- A guard that hangs behind the wearer's seat, below the belt of an armoured suit, and swings back when he leans into it.
- Datum: midway between its two screws, on the face toward the wearer; x sideways, y back, z up.
- It hangs from two webbing tabs, 18 mm wide, each held by an M5 screw at x ±36 from the wearer's side.
- A 10 mm foam lining is bonded in on the wearer's side, and its edge must not peel.
- Cover at least 165 mm across and 175 mm high, from about 50 mm above the screws downward.
- Room: hip joints at x ±96; a cover 43 mm behind the datum.
- Knocks and body weight leaned on it; sweat.
- 3 a year.

I make it a shallow tray, hollow toward the wearer, with the foam sunk inside. The rim is 5 mm thick and stands as high as the lining, so nothing can catch the foam's edge. The middle is flat for 92 mm, and the two sides turn 15° toward the body.

At three a year I print it in PA12. It needs no mould, and the rim and the screw bosses come with it. The wall is 5 mm. Each boss is 13 mm across and rises through the lining to the tab's face, so the screw clamps webbing on solid nylon and not on foam. It takes a melted-in M5 insert in a hole 10 mm deep, with the back wall left closed behind it.

On 2 mm of webbing and a 1 mm washer, each screw's head stands nearly 6 mm out of the lining, and uncovered it would be bare steel against the seat of a wearer who leans back. So I stick a pad of firm closed-cell foam over each screw once its tab is fixed. It is 40 mm across and 12 mm thick, with a hollow 16 mm wide and 6 mm deep for washer and head, which leaves 6 mm of foam over the steel. Its edge is bevelled, so that clothing is less apt to catch and peel it. Lying on 2 mm of webbing, the pads set the guard back by 14 mm at most, of the 28 mm free behind it. To change a tab, the pad is peeled off and a new one stuck on; a pad that has come loose is replaced before the suit is worn again.

The outline is about 185 mm wide and 194 high, widest below the screws, with rounded corners. That leaves some 3 mm to the hip joints on each side.

CAD program (build123d, mm):

```python
"""Groin plate. A shallow tray, hollow toward the wearer's seat, whose rim stands round its lining.

The origin is midway between the screws on the tray's floor, 10 mm behind the brief's datum; the bosses end at y = -10.
"""

import math
from build123d import *

Y = Vector(0, 1, 0)
Z = Vector(0, 0, 1)
SHELL_SCREW, INSERT_LENGTH = 5, 8  # M5 button screws, in heat-set inserts where they enter plastic
BELT_Y = 81
BELT_PAD = 10
BELT_SCREW_X = (36, 84)
TAB_Z = 782
GROIN_HALF, GROIN_WING, GROIN_WALL, GROIN_RIM, GROIN_Z = 46, 15, 5, 6, (644, 838)  # its flat middle, and the angle of its two wings
SUBTRACT, INTERSECT = Mode.SUBTRACT, Mode.INTERSECT


def frame(origin, z=Z, x=None):
    """A place: its origin, and where its z and x point."""
    return Plane(origin=origin, z_dir=z, x_dir=x).location


def both(points):
    """A half outline, and its mirror image about u = 0."""
    return [*points, *[(-p[0], *p[1:]) for p in reversed(points) if p[0]]]


def outline(points):
    """A sketch through corners (u, v) or (u, v, corner radius)."""
    with BuildSketch() as sketch:
        corners = [p[:2] for p in points]
        turning = sum(a[0] * b[1] - a[1] * b[0] for a, b in zip(corners, corners[1:] + corners[:1]))
        Polygon(*(corners if turning > 0 else corners[::-1]), align=None)
        for u, v, radius in (p for p in points if len(p) == 3):
            fillet(sketch.vertices().sort_by_distance((u, v, 0))[0], radius)
    return sketch.sketch


def prism(shape, axis, low=-400, high=400):
    """An outline or sketch drawn out along "x" (it lies in y, z), "y" (in x, z) or "z" (in x, y)."""
    sketch = outline(shape) if isinstance(shape, list) else shape
    plane = {"x": Plane.YZ.offset(low), "y": Plane.XZ.offset(-high), "z": Plane.XY.offset(low)}[axis]
    with BuildPart() as part:
        extrude(plane * sketch, high - low, dir=plane.z_dir)
    return part.part


def peg(place, d, low, high):
    """A cylinder along the z of a place."""
    return place * Solid.make_cylinder(d / 2, high - low, Plane.XY.offset(low))


def about(origin, shape):
    """The piece, built about that place as its own origin."""
    with BuildPart() as part:
        add(shape.transform_shape(Matrix(origin.inverse().wrapped.Transformation())))
    return part.part


class Blank:
    """A plate or strap that is cut flat in x, y and folded across x. bends: (x where it starts, angle, inner radius)."""

    def __init__(self, thick, *path, start=0):
        """path: from x = start, a straight length, then (angle, radius), and so on."""
        self.thick, self.bends, self.start, self.length = thick, [], start, start
        for step in path:
            if isinstance(step, tuple):
                self.bends.append((self.length, *step))
            self.length += self.allowance(*step) if isinstance(step, tuple) else step

    def k(self, radius):
        return 0.38 if radius <= self.thick else 0.43 if radius <= 3 * self.thick else 0.5

    def allowance(self, angle, radius):
        return math.radians(abs(angle)) * (radius + self.k(radius) * self.thick)

    def hinge(self, start, angle, radius):
        return Axis((start, 0, self.thick + radius), -Y) if angle > 0 else Axis((start, 0, -radius), Y)

    def carried(self, x):
        """How the bends before x move the flat."""
        place = Location()
        for start, angle, radius in (bend for bend in self.bends if bend[0] < x):
            centre = self.hinge(start, angle, radius).position
            share = min((x - start) / self.allowance(angle, radius), 1)
            place *= Pos(centre) * Rot(0, -angle * share, 0) * Pos(-centre) * Pos(-self.allowance(angle, radius) * share, 0, 0)
        return place

    def at(self, x, y=0, top=False):
        """Where a point of the flat lies once it is folded."""
        return self.carried(x) * Pos(x, y, self.thick * top)

    def ends(self):
        return [self.at(0), self.at(self.length)]

    def folded(self, sketch):
        flat = prism(sketch, "z", 0, self.thick)
        cuts = [-1000, *[x for start, *bend in self.bends for x in (start, start + self.allowance(*bend))], 1000]
        legs = [flat & Solid.make_box(high - low, 4000, 100, Plane((low, -2000, -50))) for low, high in zip(cuts[::2], cuts[1::2])]
        with BuildPart() as part:
            for leg, high, bend in zip(legs, cuts[1::2], [*self.bends, None]):
                add(self.carried(high) * leg)
                if bend:
                    section = leg.faces().sort_by(Axis.X)[-1]
                    add(self.carried(high) * Solid.revolve(section, abs(bend[1]), self.hinge(*bend)))
        return part.part


GROIN_LINING = Blank(BELT_PAD, 50, (GROIN_WING, 10), 2 * GROIN_HALF, (GROIN_WING, 10), 50)
WEBBING = 2


def other(place):
    """The right side's place for one of the left side; a piece's own y is turned round."""
    plane, flip = Plane(place), lambda v: Vector(-v.X, v.Y, v.Z)
    return frame(flip(plane.origin), flip(plane.z_dir), flip(plane.x_dir))


def pair(places):
    return [*places, *map(other, places)]


GROIN_ORIGIN = Pos(0, BELT_Y + WEBBING + BELT_PAD, TAB_Z)
GROIN_SCREWS = pair([frame((BELT_SCREW_X[0], BELT_Y + WEBBING, TAB_Z), -Y, Z)])


def insert_holes(places, d=SHELL_SCREW, length=INSERT_LENGTH):
    return [peg(place, d + 1, -length - 2, 1) for place in places]


def groin_flat(grow=0):
    """The shield's outline, laid flat; y counts from the screws of its tabs."""
    low, high = GROIN_Z[0] + GROIN_RIM - grow - TAB_Z, GROIN_Z[1] - GROIN_RIM + grow - TAB_Z
    edge = both([(58 + 0.7 * grow, low, 5 + grow), (91 + grow, -44, 110 + grow), (73 + 0.85 * grow, high, 5 + grow)])
    return outline([(x + GROIN_LINING.length / 2, y, r) for x, y, r in edge])


face, bend = GROIN_ORIGIN.position.Y, math.tan(math.radians(GROIN_WING))
crease = GROIN_HALF + 20 * math.tan(math.radians(GROIN_WING / 2))
fold = lambda y, r: [(-120, y - (120 - crease) * bend), (-crease, y, r), (crease, y, r), (120, y - (120 - crease) * bend)]
shield = lambda grow: Pos(-GROIN_LINING.length / 2, 0, TAB_Z) * prism(groin_flat(grow), "y")
with BuildPart() as part:
    add(prism([*fold(face + GROIN_WALL, 24), *fold(face - BELT_PAD, 10)[::-1]], "z", 600, 900))
    add(shield(GROIN_RIM), mode=INTERSECT)
    add(shield(1) & prism([*fold(face, 20), (120, 0), (-120, 0)], "z", 600, 900), mode=SUBTRACT)
    add([peg(place, 13, -BELT_PAD - 1, 0) for place in GROIN_SCREWS])
    add(insert_holes(GROIN_SCREWS), mode=SUBTRACT)  # a foam pad is stuck over each screw's head, once its tab is fixed

result = about(GROIN_ORIGIN, part.part)
```
